Running in a 25 mm cylinder, this piston turns air at up to 0.7 MPa into 264 N on a gripper's rod. From its rod-side face, a 12 mm rod shoulder presses at 0 and a magnet holder with a 15.8 mm hub at 9, both with about 3.7 kN, around a 9 mm spigot; a 25 x 18 x 2.4 seal must work in both directions, and a 9 x 1.5 O-ring must stop leakage along the spigot. At the end of its stroke the rod-side face meets a soft ring 18.8 across, and air then enters from a groove in the cylinder wall that runs from 5.3 mm in front of that face to 3.3 mm behind it, where the seal must not go; the rod's bushes take all side load, and the yearly need is 4,000.

The bushes guide the rod, so the piston needs only to hold its seal and stay clear of the wall. It is turned from 6061-T6 bar to 24.6, which leaves 0.2 all round.

The seal groove is 18 in diameter and 3 wide, from 4.5 to 7.5 behind the front face, so the seal stops short of the air groove. In front of the head a 20 mm boss, 3 long, covers the soft ring and leaves an open space around it for the incoming air.

The O-ring sits in an 11.4 mm recess in the back face, closed by the magnet holder. Its 1.5 mm cord is squeezed to 1.2, or 20%. The rod's shoulder bears on about 40 mm², so the clamp gives 3,700 / 40 = 93 MPa, which 6061-T6 carries.

CAD program (FreeCAD, mm):

```python
"""Piston."""

import FreeCAD as App
import Part
from FreeCAD import Vector

LEAD = 0.3  # lead-in on bores and spigots
SPIGOT_D = 9
PISTON_D, PISTON_L, PISTON_BOSS_D, PISTON_BOSS_L = 24.6, 9, 20, 3
PISTON_GROOVE_D = 18
PISTON_GROOVE_W = 3
CORD_DEPTH = 1.2
CORD_SLOT = 2
RING_LEAD, RING_LEAD_L = 0.35, 0.6  # into the piston's O-ring recess
PISTON_GROOVE_AT = (PISTON_BOSS_L + PISTON_L) / 2


def turned(*corners):
    """A solid of revolution about z, from the corners (diameter, z) of its half section."""
    points = [Vector(d / 2, 0, z) for d, z in corners]
    face = Part.Face(Part.makePolygon(points + points[:1]))
    return face.revolve(Vector(0, 0, 0), Vector(0, 0, 1), 360)


def rims(part, d, *heights):
    """The circular edges of diameter d at those heights."""
    return [e for e in part.Edges
            if isinstance(e.Curve, Part.Circle)
            and abs(2 * e.Curve.Radius - d) < 1e-3
            and any(abs(e.Curve.Center.z - z) < 1e-3 for z in heights)]


recess = SPIGOT_D + 2 * CORD_DEPTH
piston = turned((SPIGOT_D, 0), (PISTON_BOSS_D, 0), (PISTON_BOSS_D, PISTON_BOSS_L), (PISTON_D, PISTON_BOSS_L), (PISTON_D, PISTON_L), (SPIGOT_D, PISTON_L))
piston = piston.makeChamfer(LEAD, rims(piston, PISTON_D, PISTON_BOSS_L, PISTON_L) + rims(piston, PISTON_BOSS_D, 0) + rims(piston, SPIGOT_D, 0))

groove_bottom = PISTON_GROOVE_AT - PISTON_GROOVE_W / 2
groove_top = PISTON_GROOVE_AT + PISTON_GROOVE_W / 2
piston = piston.cut(turned((PISTON_GROOVE_D, groove_bottom), (2 * PISTON_D, groove_bottom), (2 * PISTON_D, groove_top), (PISTON_GROOVE_D, groove_top)))

# O-ring recess, closed by the magnet holder
ring_recess = turned((0, 0), (recess + 2 * RING_LEAD, 0), (recess, -RING_LEAD_L), (recess, -CORD_SLOT), (0, -CORD_SLOT))
piston = piston.cut(ring_recess.translated(Vector(0, 0, PISTON_L)))

result = piston.removeSplitter()
Part.show(result)
```
